Each end of a laden carrier rests on this rocking part, which joins two casters and a steered drive wheel. 200 a year.

Datum: the rocking axis, 110 mm above the floor; x outboard, y from the centre line.

- Two 12 mm pins on the axis, in flanged bushes of 14 mm outside diameter. Frame brackets leave y = 196 to 249 free, and reach to x = 11.
- Casters with M16 stems at x = 46, y = ±245, seated 10 mm below the axis.
- Four drive posts at x = 23 and 59, y = ±85, with 15.9 mm spigots 2.5 long, held by M10 screws from above.
- The drive wheel pushes up with 2.5 kN at x = −100. It reaches the posts as that force and its moment.
- The drive's brake swings beneath, 9.5 mm below the axis, within y = ±137.
- The frame begins at x = 79 and y = ±264.

Casters and drive both need threads in one stiff piece, in a space barely higher than the pins. A single 20 mm S355 plate does this without a weld that could warp. It is laser-cut, then milled, drilled and reamed.

The plate is centred on the rocking axis. Its underside is then where the casters seat, and the pins pass through two knuckles cut from the same plate. These are 45 mm long, which leaves 3 mm beside each bush flange for the frame's scatter. Both 14 H7 bores are reamed in line.

The brake needs room, so the underside is milled 3 mm deep over y = ±150. The remaining 17 × 66 mm, less the posts' holes and seats, sees at most 1,265 N × 137.5 mm / 1,920 mm³ = 91 MPa in bending, and about 33 in torsion beside them.

Seats 16 mm wide and 3 deep locate the posts. The outer edge ends at x = 74, 5 mm short of the frame.

The part in CadQuery (millimetres):

```python
"""Caster beam. The origin is on the floor at the carrier's centre; the rocking axis lies at x = 440, z = 110."""

import cadquery as cq

WAIST_Y = 270
WEB_T = 6
INSIDE_Y = WAIST_Y - WEB_T
GUSSET_Y = 186
PIVOT_X = 440
PIVOT_Z = 110
BEAM_T, BEAM_X, BEAM_Y, BEAM_RELIEF = 20, (448, 514), 260, (150, 3)  # the wheel's brake swings through the relief in its underside
BEAM_Z, BEAM_TOP = PIVOT_Z - BEAM_T / 2, PIVOT_Z + BEAM_T / 2
PIVOT_BUSH = (14, 12, 20, 1)
SIDE_GAP = 3
PIVOT_LUG_T = 10
PIVOT_CHEEK_T = 15
PIVOT_NOSE = 11
KNUCKLE_NOSE = 12
KNUCKLE_Y = (GUSSET_Y + PIVOT_LUG_T + SIDE_GAP + PIVOT_BUSH[3], INSIDE_Y - PIVOT_CHEEK_T - SIDE_GAP - PIVOT_BUSH[3])
DRIVE_POSTS = (36, 170)
DRIVE_POSTS_X = 481
DRIVE_POST_SEAT = (16, 3)
CASTER_X = 486
CASTER_Y = 245
CASTER_STEM = (16, 30)


def mirrored(half):
    """A closed outline from its half at +y."""
    return [*half, *[(x, -y) for x, y in reversed(half) if y]]


(x0, x1), (inner, outer), nose, root = BEAM_X, KNUCKLE_Y, PIVOT_X - KNUCKLE_NOSE, PIVOT_X + PIVOT_NOSE + 4
beam = (
    cq.Workplane("XY", origin=(0, 0, BEAM_Z))
    .polyline(mirrored([(x1, BEAM_Y), (root, BEAM_Y), (root, outer), (nose, outer), (nose, inner), (root, inner), (root, GUSSET_Y - 6), (x0, GUSSET_Y - 6 - root + x0)]))
    .close()
    .extrude(BEAM_T)
    .edges("|Z and >X")
    .fillet(8)
)

bores = cq.Workplane("XZ", origin=(PIVOT_X, 0, PIVOT_Z)).circle(PIVOT_BUSH[0] / 2).extrude(BEAM_Y, both=True)  # H7
beam = beam.cut(bores).edges(cq.selectors.RadiusNthSelector(0)).chamfer(0.5)

relief = cq.Workplane("XY", origin=((x0 + x1) / 2, 0, BEAM_Z)).box(x1 - x0, 2 * BEAM_RELIEF[0], BEAM_RELIEF[1], centered=(True, True, False))
beam = beam.cut(relief)

beam = (
    beam.faces(">Z")
    .workplane(origin=(0, 0, BEAM_TOP))
    .pushPoints([(CASTER_X, CASTER_Y), (CASTER_X, -CASTER_Y)])
    .hole(CASTER_STEM[0])
    .faces(">Z")
    .workplane(origin=(DRIVE_POSTS_X, 0, BEAM_TOP))
    .rarray(*DRIVE_POSTS, 2, 2)
    .cboreHole(10, *DRIVE_POST_SEAT)
)

result = beam
```
